An outdoor camera needs a front that closes its tubular body and holds its glass, lamps and light sensor in line with the boards behind; 40 are made a year. With the middle of this part's rear face as datum and z forward, the tube is 84 x 72 mm outside with 22 mm corners and a 4 mm wall, ends 1 mm behind, with a foam gasket 1.5 mm thick squeezed into the gap, and is pierced for countersunk M3 screws above and below at z = -8. A round window 26 mm across and 2 mm thick lies on the axis, before a lens that ends at z = 21.4; four 14 mm lamp lenses sit at x ±18.5, y ±22, and a 5 mm sensor 21 mm below the axis. The lamp board, 70 x 52 mm, lies from z = 12 to 13.6, with M3 fixings at x = ±30. Rain must stay out.

Everything optical has to line up, so one piece carries all of it. Powder-printed PA12 gives posts, tongues and stepped holes together, without a mould.

It is a cup in the tube's outline, 27 mm deep with 4 mm walls, which leaves 3.6 mm between lens and glass. The window lies in a recess 28 mm wide and 2 mm deep, flush with the front. It rests on a ledge round a 20 mm opening, and 1 mm all round is left for silicone. The lamps get 14.2 mm holes and the sensor 5.3 mm.

Two 8 mm posts grow back from the front wall to z = 13.6 and take threaded inserts for the lamp board.

To fix it without screws in its face, two tongues 18 mm wide reach back 14 mm, 13 of them inside the tube. Print and tube can each be out by about 0.3 mm across the pair, so tongues printed to lie 0.05 mm from its inner faces would come out anywhere from 0.5 mm too big to 0.7 mm loose across the pair. Inside the tube they are therefore 0.4 mm thicker on their outer faces, which leaves at least 0.1 mm across the pair to file off, and both are filed alike to suit each tube before the inserts go in. The last 1 mm at the root, beside the gasket, is left thinner, so that the file runs out before the sealing face. Each has an M3 insert at z = -8. The tongues are 5.85 mm thick there as printed and about 5.45 mm once filed, enough for the 4 mm long inserts. The front edge is rounded by 3 mm.

CAD program (build123d, mm):

```python
"""Bezel."""

from build123d import *

GASKET = 1
BOARD_T = 1.6
CAMERA_W = 84
CAMERA_H = 72
CAMERA_R = 22
CAMERA_WALL = 4
CAMERA_L = 127
BEZEL_L = 27
BEZEL_SCREW_AT = 120
LAMP, LAMP_D, WINDOW_D, WINDOW_T = (18.5, 22), 14, 26, 2
SENSOR_D, SENSOR_Y = 5, -21
LAMP_BOARD_AT = 12
LAMP_POST_X = 30
TONGUE_SPARE = 0.4  # filed off to suit each tube, before the inserts go in
X, Y, Z = Vector(1, 0, 0), Vector(0, 1, 0), Vector(0, 0, 1)
CUT = Mode.SUBTRACT


def pm(size):
    return (-size, size)


def at(x=0, y=0, z=0, way=Z, across=None):
    """A place whose z points along way: out of the face, for a screw or a hole."""
    return Location(Plane((x, y, z), x_dir=across or (Y if abs(way.X) > 0.9 else X), z_dir=way))


def grid(xs, ys, zs, way=Z):
    xs, ys, zs = (v if isinstance(v, (tuple, list)) else (v,) for v in (xs, ys, zs))
    return [at(x, y, z, way) for x in xs for y in ys for z in zs]


def corners(half, z, way=Z):
    x, y = half if isinstance(half, tuple) else (half, half)
    return grid(pm(x), pm(y), z, way)


def on(frames, places):
    return [f * p for f in (frames if isinstance(frames, list) else [frames]) for p in (places if isinstance(places, list) else [places])]


def block(xs, ys, zs, mode=Mode.ADD):
    with Locations(tuple(sum(span) / 2 for span in (xs, ys, zs))):
        Box(*(abs(b - a) for a, b in (xs, ys, zs)), mode=mode)


def bosses(d, depth, places, mode=Mode.ADD):
    """Cylinders that reach from each place down into the work."""
    with Locations(*on(Pos(), places)):
        Cylinder(d / 2, depth, align=(Align.CENTER, Align.CENTER, Align.MAX), mode=mode)


def holes(d, depth, places):
    bosses(d, depth, places, CUT)


def rounded(w, h, r, plane=Plane.XY, wall=0):
    with BuildSketch(plane) as sketch:
        RectangleRounded(w, h, r)
        if wall:
            RectangleRounded(w - 2 * wall, h - 2 * wall, max(r - wall, 0.5), mode=CUT)
    return sketch.sketch


def level(z):
    return Plane.XY.offset(z)


QUARTERS = [Rot(0, 0, 90 * k) for k in range(4)]
HALVES = QUARTERS[::2]
BEZEL_INSERTS = on(HALVES, at(0, CAMERA_H / 2 - CAMERA_WALL - 0.05 + TONGUE_SPARE, BEZEL_SCREW_AT - CAMERA_L - GASKET, Y))


def camera_outline(z, out=0):
    return rounded(CAMERA_W + 2 * out, CAMERA_H + 2 * out, CAMERA_R + out, level(z))


inside = CAMERA_H / 2 - CAMERA_WALL
posts = grid(pm(LAMP_POST_X), 0, LAMP_BOARD_AT + BOARD_T, -Z)
with BuildPart() as bezel:
    extrude(camera_outline(0), BEZEL_L)
    fillet(bezel.edges().group_by(Axis.Z)[-1], 3)
    extrude(camera_outline(0, -CAMERA_WALL), BEZEL_L - CAMERA_WALL, mode=CUT)
    for side in pm(1):  # tongues that reach into the body
        block(pm(9), (side * (inside - 5.5), side * (inside - 0.05)), (-14, 0))
        block(pm(9), (side * (inside - 5.5), side * (inside - 0.05 + TONGUE_SPARE)), (-14, -GASKET))  # the file runs out at the root
        block(pm(9), (side * (inside - 5.5), side * (inside + 1)), (0, 8))
    bosses(8, BEZEL_L - LAMP_BOARD_AT - CAMERA_WALL, posts)
    holes(4, 6, posts + BEZEL_INSERTS)  # M3 inserts
    holes(LAMP_D + 0.2, CAMERA_WALL, corners(LAMP, BEZEL_L))
    holes(SENSOR_D + 0.3, CAMERA_WALL, at(0, SENSOR_Y, BEZEL_L))
    holes(WINDOW_D + 2, WINDOW_T, at(0, 0, BEZEL_L))
    holes(WINDOW_D - 6, CAMERA_WALL, at(0, 0, BEZEL_L))

result = bezel.part
```
